Tenths of a turn are read from this fixed dial through a window in the handwheel that turns above it, anticlockwise to count up, and once a turn the dial must also move a counting star on by one place. It sits on a sleeve, 36.2 mm outside and 33.5 mm inside, whose top is the datum and has a slot 4.2 mm wide and 3.5 mm deep; the wheel's boss turns inside at 29.2 mm across, and its roof is 4 mm above the datum, with a shoulder 32 mm across round the boss at 3.8 mm. The window is 6 mm by 7 mm, centred at 19 mm radius; the star, level with the dial and centred at 34.5 mm radius, has six hollow flanks of 22.7 mm radius that must slide on the dial, horns out to 13 mm from its centre, and six slots 3.5 mm wide that end 8.5 mm from its centre. Loads are a few newtons, and 3,000 dials a year are needed.

The star rubs on the dial at every turn, so the dial is moulded in acetal, which slides well without grease. It is gated on its face, away from the working rim.

The plate is 3 mm thick, which leaves 1 mm under the roof and 0.8 mm under the shoulder, which keeps the dial from lifting off. Its rim of 22.5 mm radius fits the star's flanks with 0.2 mm to spare and locks the star between steps. A round finger, 2.6 mm across at 24 mm radius, enters a slot and stops 0.7 mm short of its end. Beside it the rim is cut back by 2 mm over 10.5 mm, so that the horns can pass. The finger stands 24 degrees from the zero tick, so the count changes just before a turn is complete.

Ten sunk ticks, 36 degrees apart, lengthen from 0 to 4 and again, twice as wide, from 5 to 9, so no two are alike. A 4 mm skirt and a 4 mm key hold the dial on its sleeve. The 30.6 mm bore clears the turning boss.

The model, in FreeCAD:

```python
"""Tenths dial."""

import FreeCAD as App
import Part
from FreeCAD import Vector

TUBE_TIP = 36.2
KEY_W = 4
KEY_H = 3
DIAL_R, DIAL_BORE, DIAL_T, DIAL_SKIRT, FINGER_R, FINGER_D, FINGER_TURN, NOTCH_W = 22.5, 30.6, 3, 4, 24, 2.6, -24, 10.5
STAR_X = 34.5
WINDOWS = (19, STAR_X + 8)

# room for the counting star's horns
notch = Part.makeBox(15, NOTCH_W, DIAL_T, Vector(DIAL_R + 5.5 - 15 / 2, -NOTCH_W / 2, 0))
notch = notch.makeFillet(1.5, [e for e in notch.Edges if e.BoundBox.ZLength > DIAL_T / 2])
finger = Part.makeCylinder(FINGER_D / 2, DIAL_T, Vector(FINGER_R, 0, 0)).fuse(
    Part.makeBox(5, 2, DIAL_T, Vector(FINGER_R - 5, -1, 0))
)
dial = Part.makeCylinder(DIAL_R, DIAL_T).cut(notch).fuse(finger).removeSplitter()
dial.rotate(Vector(0, 0, 0), Vector(0, 0, 1), FINGER_TURN)

skirt_base = Vector(0, 0, -DIAL_SKIRT)
skirt = Part.makeCylinder((TUBE_TIP + 3.6) / 2, DIAL_SKIRT, skirt_base).cut(
    Part.makeCylinder((TUBE_TIP + 0.2) / 2, DIAL_SKIRT, skirt_base)
)
key = Part.makeBox(2.5, KEY_W, KEY_H, Vector(-TUBE_TIP / 2 - 0.5, -KEY_W / 2, -KEY_H))
bore = Part.makeCylinder(DIAL_BORE / 2, DIAL_SKIRT + DIAL_T, skirt_base)
dial = dial.fuse(skirt).fuse(key).cut(bore)

for tenth in range(10):
    length = 0.9 * (1 + tenth % 5)
    width = 1 + tenth // 5
    tick = Part.makeBox(
        length, width, 0.4, Vector(WINDOWS[0] - 0.8 - length / 2, -width / 2, DIAL_T - 0.4)
    )
    tick.rotate(Vector(0, 0, 0), Vector(0, 0, 1), 36 * tenth)
    dial = dial.cut(tick)

result = dial.removeSplitter()
Part.show(result)
```
